A linear stage on a desktop router needs a lid that keeps chips and coolant off its ball screw and guide shafts.

- The lid rests on two end plates, each 15 mm deep with a flat top 264 mm wide. Their outer faces are 773 mm apart.
- Each end plate has two M3 threads, 100 mm either side of the middle and 7.5 mm in from its outer face.
- A carriage 246 mm long runs between the plates. Two felt strips on it, 240 mm long and 60 mm either side of the middle, touch the lid from below at the level of the end plates' tops.
- The carriage's arms rise past both edges of the lid, 268 mm apart inside. A plate joins them 4 mm above the end plates' tops.
- The guide shafts are 20 mm thick and run 125 mm either side of the middle, their tops 16 mm below the end plates' tops.
- The lid carries only its own weight and chips.
- 300 a year.

The carriage has to pass below, beside and above this lid, so it stays a flat strip with no folded edges. I cut it by laser from 2 mm 5052 sheet, 773 x 280. That leaves 2 mm to the plate above.

Thickness is a matter of sag. With the carriage at one end, about 507 mm hangs free between the felt and the far screws. At 2 mm the sheet sinks roughly 1 mm there under its own weight; at 1 mm it would sink four times as much, and the felt would have to lift a deep bow at every pass. At 3 mm only 1 mm of running gap would be left above.

Four 3.4 mm holes take the M3 screws.

The width comes from the guide shafts. A lid only as wide as the end plates' flats, 264 mm, doesn't cover them: its edges lie 132 mm from the middle and the shafts reach 135 mm, so 3 mm of each is bare, and coolant that runs off an edge drips onto it. At 280 mm the lid reaches 5 mm past the shafts, and overhangs the flats by 8 mm a side. It can't pass between arms 268 mm apart, so I ask the carriage's designer to set them 284 mm apart inside, which leaves 2 mm on each side. The carriage's plate keeps the lid from lifting off, so with the screws out it slides out lengthwise for cleaning.

CAD program (CadQuery, mm):

```python
"""Y cover."""

import cadquery as cq


def pair(a, *others):
    """Points at -a and +a, for each of the second coordinates."""
    return [(s * a, b) for b in others for s in (-1, 1)]


CLEAR = {3: 3.4, 4: 4.5, 5: 5.5, 6: 6.6}
SHEET = 2                                   # covers and panels
Y_LENGTH = 773
ROD_D, ROD_X = 20, 125                      # guide shafts
END_T = 15
DRIP = 5                                    # the lid reaches this far past the shafts
COVER_W = 2 * (ROD_X + ROD_D / 2 + DRIP)    # needs the carriage's arms 284 apart inside
COVER_BOLT_X = 100


def cover_bolts(length, end=END_T, x=COVER_BOLT_X):
    return pair(x, end / 2, length - end / 2)


length = Y_LENGTH

cover = (
    cq.Workplane("XY")
    .box(COVER_W, length, SHEET, centered=(True, False, False))
    .faces(">Z")
    .workplane(origin=(0, 0, SHEET))
    .pushPoints(cover_bolts(length))
    .hole(CLEAR[3])
)

result = cover
```
